- Thumb rest on the stem of a small joystick; two in each controller, 400 a year.
- Stem: ø4 with two flats 3 mm apart. Datum: the circuit board's top face, z up; the stem ends at z 17.
- The stem tilts 20° each way about a point at z 6, on one of the two sticks about both axes at once. The joystick's housing below is 13 mm square, with its top at z 10; the potentiometers against its sides reach z 10.5. The cap must clear them all at full tilt.
- It pushes on by hand and must not turn or work loose under a child's thumb.

Clearance at full tilt sets the underside. A neck of 7 mm starting at z 13 comes down to 6 + 7 cos 20° - 3.5 sin 20° = 11.4, which leaves 1.4 mm over the housing. Both axes together tilt the stem 28°, which leaves 6 + 7 cos 28° - 3.5 sin 28° - 10 = 0.5 mm, and about 0.7 mm over the potentiometers. From there a cone widens to a 16 mm head for the thumb. Its slope is just under 45° from upright, so the cap prints in PLA standing on its neck, without support.

A neck starting at z 12.5 would hold 0.5 mm more of the stem, but leave only 6 + 6.5 cos 28° - 3.5 sin 28° - 10 = 0.1 mm. That is too little: one degree more tilt, or a print 0.1 mm out, and the neck strikes the housing and can work the cap loose.

The top is dished 0.8 mm and has two shallow rings, so the thumb stays centred.

The socket follows the stem's flats, which stops the cap turning. It is 0.15 mm loose a side, because a printed hole can't be trusted to grip by its size alone. Four small ribs crush on the flats and do the holding over about 3.2 mm of stem. A cone at the mouth guides the stem in.

The model, in build123d:

```python
"""Stick cap."""

from build123d import *

UP = (Align.CENTER, Align.CENTER, Align.MIN)
LEAD_IN = 0.4
CRUSH, CRUSH_RIB_R = 0.15, 0.5  # a side, of the ribs that grip the stem
RIB_OFFSET = CRUSH_RIB_R - CRUSH
LAYER = 0.2
STEM_D, STEM_FLATS, STEM_TOP = 4, 3, 17
CAP_D, CAP_NECK, CAP_BOTTOM, CAP_TOP, CAP_RIM, CAP_DISH = 16, 7, 13, 20, 2.4, 0.8
CAP_RINGS, CAP_RING_W = (2.2, 4.4), 0.6
CAP_FIT = 0.15  # a side


def stem_outline(room=0):
    with BuildSketch() as stem:
        Circle(STEM_D / 2 + room)
        Rectangle(2 * STEM_D, STEM_FLATS + 2 * room, mode=Mode.INTERSECT)
    return stem.sketch


with BuildPart() as cap:
    with BuildSketch(Plane.XZ) as section:
        with BuildLine():
            rim = (CAP_D / 2 - 1.6, CAP_TOP)
            Polyline((0, CAP_TOP - CAP_DISH), (0, CAP_BOTTOM), (CAP_NECK / 2, CAP_BOTTOM), (CAP_D / 2, CAP_TOP - CAP_RIM), (CAP_D / 2, CAP_TOP), rim)
            TangentArc((0, CAP_TOP - CAP_DISH), rim, tangent=(1, 0))
        make_face()
        fillet(section.vertices().sort_by_distance((CAP_D / 2, CAP_TOP, 0))[0], 1)
    revolve(axis=Axis.Z)
    for r in CAP_RINGS:  # in the dish
        with BuildSketch(Plane.XY.offset(CAP_TOP)):
            Circle(r + CAP_RING_W / 2)
            Circle(r - CAP_RING_W / 2, mode=Mode.SUBTRACT)
        extrude(amount=CAP_DISH * ((r / rim[0]) ** 2 - 1) - LAYER, mode=Mode.SUBTRACT)
    with BuildSketch(Plane.XY.offset(CAP_BOTTOM)):  # four ribs crush on the stem's flats
        add(stem_outline(CAP_FIT))
        with GridLocations(1.6, STEM_FLATS + 2 * RIB_OFFSET, 2, 2):
            Circle(CRUSH_RIB_R, mode=Mode.SUBTRACT)
    extrude(amount=STEM_TOP - CAP_BOTTOM, mode=Mode.SUBTRACT)
    with Locations((0, 0, CAP_BOTTOM)):
        Cone(STEM_D / 2 + LEAD_IN, 1, 1.4, align=UP, mode=Mode.SUBTRACT)

result = cap.part
```
